A safety scanner looks out through a slot round a vehicle's front. This part is the floor of the bay behind the slot.

Datum: the scanner's axis, on the centreline; +y is forward.
- Front skin: its inner face is at y = 43.5, and its front corners have an inside radius of 98.5 mm about x = ±200, y = -55.
- The bay's back wall stands on this part, with its rear face at y = -22.5. It is 583 mm wide and open behind the scanner.
- The skin, with this part in it, is lowered over the fixed scanner, whose head is 72 mm across.
- The scanner sees 188 degrees, in a plane 17 mm above this part.
- Two antennas stand here outside that view: 14 mm foot, tapered to 12.4 mm across at the scanner's plane, 30 mm tall, M6 stem with a nut below.
- Painted with the skin; 200 a year.

The floor carries little, but it must fit the skin closely and keep the view free. It is 1.5 mm DC01, laser-cut flat, and follows the skin's inside so that it can be stitch-welded.

- **Scanner opening:** 76 mm across, 2 mm clear of the head all round when the skin comes down. With the back edge only 22.5 mm behind the axis, the circle runs out there and becomes a notch about 61 mm wide. A 5.5 mm strip remains at the front and keeps the two halves in one piece.
- **Antennas:** 6.5 mm holes at x = ±54, y = -12. From the scanner they stand 12.5 degrees behind the sideways direction, and half an antenna covers about 6.4. The nearest edge is thus 6 degrees back, while the view ends at 4.
- **Nuts:** the holes are 10.5 mm from the rear edge, enough for an M6 nut below.

The model, in CadQuery:

```python
"""Scanner sill. The origin is the vehicle's centre, so the scanner's axis stands at y = 430; z = 0 is the sill's top."""

import cadquery as cq

SIDES = (-1, 1)  # left, right

HALF_W = 300
HALF_L = 475
CORNER_R = 100
SHELL_T = 1.5
LENS_R = CORNER_R - SHELL_T
BAY_Y = 409  # the slot runs round both corners to this back wall, for a view of 188 degrees
BAY_HALF = 291.5
SCANNER_Y = 430
SCANNER_HOLE = 76
ANTENNAS, ANTENNA_HOLE = [(s * 54, 418) for s in SIDES], 6.5


def bay():
    """The room inside the shell from the bay's back wall forward, as deep as the sill."""
    room = (
        cq.Workplane("XY")
        .rect(2 * (HALF_W - SHELL_T), 2 * (HALF_L - SHELL_T))
        .extrude(-SHELL_T)
        .edges("|Z")
        .fillet(LENS_R)
    )
    forward = cq.Workplane("XY", origin=(0, BAY_Y - SHELL_T, -SHELL_T)).box(
        2 * BAY_HALF, CORNER_R, SHELL_T, centered=(True, False, False)
    )
    return room.intersect(forward)


sill = (
    bay()
    .copyWorkplane(cq.Workplane("XY"))
    .pushPoints([(0, SCANNER_Y)])
    .hole(SCANNER_HOLE)
    .pushPoints(ANTENNAS)
    .hole(ANTENNA_HOLE)
)

result = sill
```
